Where a circuit breaker makes and breaks its current, a moving silver-nickel tip, 3 mm wide and 6 mm long, lands on this part with about 9 N. The part sits on a flat copper bar 12 mm wide; from the centre of the contact, the bar's end is 9 mm away one way and a bend begins 6 mm away the other. It carries 100 A for years, must not weld to its partner, and has to survive the arc of a 25 kA short circuit; 600,000 are needed a year at low cost in silver.

Welding is the main danger, so the material differs from that of the partner: silver with tin oxide against silver-nickel. The oxide makes a weld brittle, and it stands up to the arc.

Silver is dear, so the tip covers only the place of contact. The tip is 6 x 6 mm and 1.5 mm thick, about 54 mm³. It is as long as the moving tip and twice as wide, so that tip may sit 1.5 mm off to either side and still land fully. Most of the thickness is there to be burnt away by arcs.

Powder pressed and sintered to shape wastes no silver, which matters at this number. It asks for a plain form: straight sides, corners of 0.5 mm radius, no undercut. The flat back lies fully on the copper and is silver brazed. But braze wets silver with tin oxide poorly, and if the tip were of that material right through, the joint could not be trusted. So the back is a layer of fine silver 0.3 mm thick, pressed and sintered together with the rest; of the tip's 1.5 mm, 1.2 mm is left to burn away. Top and bottom have the same shape, so the tip can lie the wrong way up, with soft silver facing the arc. Each one must be checked to lie silver side down before it is brazed. Its life at 25 kA must be tested.

The model, in OpenSCAD:

```openscad
// Fixed tip.

$fn = 96;

TIP_L = 6;
TIP_T = 1.5;  // the lowest 0.3 is fine silver, for the braze
CORNER_R = 0.5;

width = TIP_L;

// A rectangle about the origin with rounded corners.
module rect(size, r) {
    offset(r) offset(delta = -r) square(size, center = true);
}

linear_extrude(TIP_T) rect([width, TIP_L], CORNER_R);
```
